This part shuts a drone's battery cartridge for good; the owner never opens it. Heights are from the case's rim, y from the cartridge's inner end, x from its centre line; mm.

- The case is 33.2 × 83 outside, with corners of radius 2 and walls 1 thick.
- In the middle of its ends the case is open up to the rim: 10.3 wide at the inner end, for a battery socket that reaches the rim, and 9.3 wide at the outer end, for a USB-C socket. The cell, from y = 7 to 57, may swell up to the rim.
- In the drone, the bay's roof lies 1.3 above the rim. The last 7 of the length stay outside the tail, where a forefinger pulls while the thumb works a latch below.
- A charger board, 26 wide, rests inside with its top at -3.4. It must be kept from lifting near (±11.8, 68.5).
- The charger's chip, near (0, 68), gives off 0.35 W and needs air, which comes in through the slots round the latch in the case's floor.
- A charge lamp at (8, 78) must be seen from above.
- The lid must find its place on the case unaided before it is joined.

Quantity: 100,000 a year.

Only 1.3 mm is free above the rim, so the lid is a plate 1 mm thick with its top edge chamfered by 0.4 mm. It is injection moulded in ABS, which can be welded ultrasonically to a case of the same plastic. That suits a cartridge that stays shut, and needs no room for screws. A flat underside on the flat rim would have nothing to start the melt, so the weld would be patchy and could open. The underside therefore has a pointed ridge 0.25 mm high and 0.5 mm wide, with its point 0.5 mm in from the lid's edge, over the middle of the rim. It runs all round except for 10.6 mm in the middle of each end, over the case's two openings. Spread over the 1 mm rim, the melted ridge is a film of about 0.07 mm, so the lid still clears the bay's roof by 0.23 mm.

Short tongues, 1.2 mm deep, drop just inside the case's walls with 0.1 mm of play and locate the lid for welding. Two posts 3.4 mm long reach down to the charger board and keep it on its seats.

Six slots of 9 × 1.2 mm lie over the warm chip, and a 1.6 mm hole shows the lamp.

Two ridges 0.8 mm high cross the outer end. They stand where the cartridge is outside the tail, so they give the forefinger grip without touching the bay's roof.

The model, in build123d:

```python
"""Battery lid, placed as in the drone: the case's rim is at z = 21.1, and the cartridge's inner end at y = -13."""

import math
from build123d import *

DRAFT = 1
PACK_W = 33.2
PACK_Y = (-13, 70)
PACK_Z = (8.6, 22.1)
STOUT_T = 1.2


def peg(at, root, tip, d, draft=DRAFT):
    """A round boss or core pin from its root height to its tip height, d across at the tip."""
    way = math.copysign(1, tip - root)
    plane = Plane((*at, root), x_dir=(1, 0, 0), z_dir=(0, 0, way))
    if not draft:
        return Solid.make_cylinder(d / 2, abs(tip - root), plane)
    return Solid.make_cone(d / 2 + abs(tip - root) * math.tan(math.radians(draft)), d / 2, abs(tip - root), plane)


def pad(x, y, root, tip, draft=DRAFT):
    """A rib or pocket from its root height to its tip height, where it spans x and y."""
    grow = abs(tip - root) * math.tan(math.radians(draft))
    (x0, x1), (y0, y1) = sorted(x), sorted(y)
    return Solid.make_loft([Wire.make_polygon([(x0 - g, y0 - g, z), (x1 + g, y0 - g, z), (x1 + g, y1 + g, z), (x0 - g, y1 + g, z)]) for g, z in ((grow, root), (0, tip))], ruled=True)


def both(shapes):
    """Features of the left side with their twins on the right."""
    return [*shapes, *(s.mirror(Plane.YZ) for s in shapes)]


PACK_WALL, PACK_LID_Z = 1, PACK_Z[1] - 1
USB_SIZE, CHARGER_Y, CHARGER_W = (9.2, 3.5), (49, PACK_Y[1] - PACK_WALL - 0.1), 26  # USB-C opening
CHARGER_T = 0.8
LAMP_AT, LAMP_HOLE_D = (8, 65), 1.6
CHARGER_Z = PACK_LID_Z - USB_SIZE[1] - CHARGER_T + 0.1
GRIP_PITCH = 2.4
GRIP_H = 0.8
MELT_H, MELT_GAP = 0.25, 10.6  # the welding ridge's height, and its break over the case's openings

with BuildPart() as lid:
    with BuildSketch(Plane.XY.offset(PACK_LID_Z)):
        with Locations((0, sum(PACK_Y) / 2)):
            RectangleRounded(PACK_W, PACK_Y[1] - PACK_Y[0], 2)
    extrude(amount=PACK_WALL)
    chamfer(lid.faces().sort_by(Axis.Z)[-1].edges(), 0.4)
    # Energy director: a pointed ridge, drawn unmelted, that starts the weld on the case's rim
    for insets, mode in (((0.25, 0.48), Mode.ADD), ((0.75, 0.52), Mode.SUBTRACT)):
        for z, inset in zip((PACK_LID_Z, PACK_LID_Z - MELT_H), insets):
            with BuildSketch(Plane.XY.offset(z)):
                with Locations((0, sum(PACK_Y) / 2)):
                    RectangleRounded(PACK_W - 2 * inset, PACK_Y[1] - PACK_Y[0] - 2 * inset, 2 - inset)
        loft(ruled=True, mode=mode)
    add(pad((-MELT_GAP / 2, MELT_GAP / 2), PACK_Y, PACK_LID_Z, PACK_LID_Z - 1, 0), mode=Mode.SUBTRACT)
    # Tongues that locate it in the case, and posts that hold the charger down
    side = PACK_W / 2 - PACK_WALL - 0.1
    add(both([pad((side - STOUT_T, side), span, PACK_LID_Z, PACK_LID_Z - 1.2, 0) for span in ((PACK_Y[0] + 2, PACK_Y[0] + 6), (PACK_Y[1] - 10, PACK_Y[1] - 2))]))
    add(both([pad((7, side - 2), span, PACK_LID_Z, PACK_LID_Z - 1.2, 0) for span in ((PACK_Y[0] + 1.1, PACK_Y[0] + 1.1 + STOUT_T), (PACK_Y[1] - 1.1 - STOUT_T, PACK_Y[1] - 1.1))]))
    add(both([peg((CHARGER_W / 2 - 1.2, CHARGER_Y[0] + 6.5), PACK_LID_Z, CHARGER_Z + CHARGER_T, 1.4)]))
    # Two ridges for the forefinger, over the thumb pad
    add([pad((-12, 12), (y - STOUT_T, y), PACK_Z[1], PACK_Z[1] + GRIP_H) for y in (PACK_Y[1] - 0.5, PACK_Y[1] - 0.5 - GRIP_PITCH)])
    # Vents over the charger chip, to which the latch's slots let the air in, and the charge lamp's window
    with BuildSketch(Plane.XY.offset(PACK_LID_Z)):
        with Locations((0, CHARGER_Y[0] + 6)), GridLocations(2.6, 0, 6, 1):
            SlotOverall(9, 1.2, rotation=90)
        with Locations(LAMP_AT):
            Circle(LAMP_HOLE_D / 2)
    extrude(amount=PACK_WALL, mode=Mode.SUBTRACT)

result = lid.part
```
